A round glass pane, 63 across and 6 thick, forms the window in the metal door of a vacuum chamber. It must never touch metal. Design the part that centres it and cushions its outer face.

Let the pane's outer face be the datum. The pane lies in a recess of 66.5 diameter whose floor is 6.4 behind the datum. An O-ring of 3 mm cord and 57 mean diameter lies in that floor and pushes the pane outward. A flat steel screen, 1.5 in front of the datum, closes the stack. People look through a clear circle of 50.

With the chamber vented, only the O-ring's push reaches your part. Pumped down, the air presses the pane inward with 0.101 × π/4 × 57² = 258 N, away from it. This repeats with every batch. The chamber's glass gets warm, about 60 °C by estimate. One per machine, 300 a year.

The pane needs something soft at its face and round its edge, so one ring of L-shaped section does both. PTFE is softer than glass and takes 60 °C easily. At 300 a year it is turned and parted from tube, without a mould.

The lip fills the 1.5 between pane and screen. Its 52 bore stays 1 mm outside the 50 view on every side. It covers 5.5 of the pane's edge, including the 57 circle of the O-ring, so the two press opposite each other and do not bend the glass.

The skirt is 63.3 inside and 66.4 outside. That leaves 0.15 round the pane and 0.05 in the recess, so the pane can stray by 0.2 at most and always has 1.5 of plastic between its edge and the metal. The skirt is 5 long and ends 1.4 above the recess floor. It therefore cannot bottom there and hold the lip off the glass.

The part in build123d (millimetres):

```python
"""Window cushion. Centres the pane and keeps it off the metal; the pane's face lies at z = 0."""

from build123d import *

APERTURE, WINDOW_D, WINDOW_T, WINDOW_RECESS_D = 50, 63, 6, 66.5
CUSHION_T = 1.5
CUSHION_D, CUSHION_SEAT, CUSHION_BORE, CUSHION_SKIRT = WINDOW_RECESS_D - 0.1, WINDOW_D + 0.3, APERTURE + 2, WINDOW_T - 1


def outline(corners, plane=Plane.XY):
    """A polygon of (u, v) or, for a rounded corner, (u, v, radius)."""
    points = [c[:2] for c in corners]
    if sum(a[0] * b[1] - b[0] * a[1] for a, b in zip(points, points[1:] + points[:1])) < 0:
        points.reverse()
    with BuildSketch(plane) as sketch:
        Polygon(*points, align=None)
        for u, v, radius in (c for c in corners if len(c) == 3):
            fillet(sketch.vertices().sort_by_distance((u, v, 0))[0], radius)
    return sketch.sketch


def turned(*corners):
    """Half the section of a round piece, as (r, z)."""
    return outline(corners, Plane.XZ)


lip, pane, outer, skirt = CUSHION_BORE / 2, CUSHION_SEAT / 2, CUSHION_D / 2, -CUSHION_SKIRT
with BuildPart() as cushion:
    revolve(turned((lip, 0), (pane, 0), (pane, skirt), (outer, skirt), (outer, CUSHION_T), (lip, CUSHION_T)), Axis.Z)

result = cushion.part
```
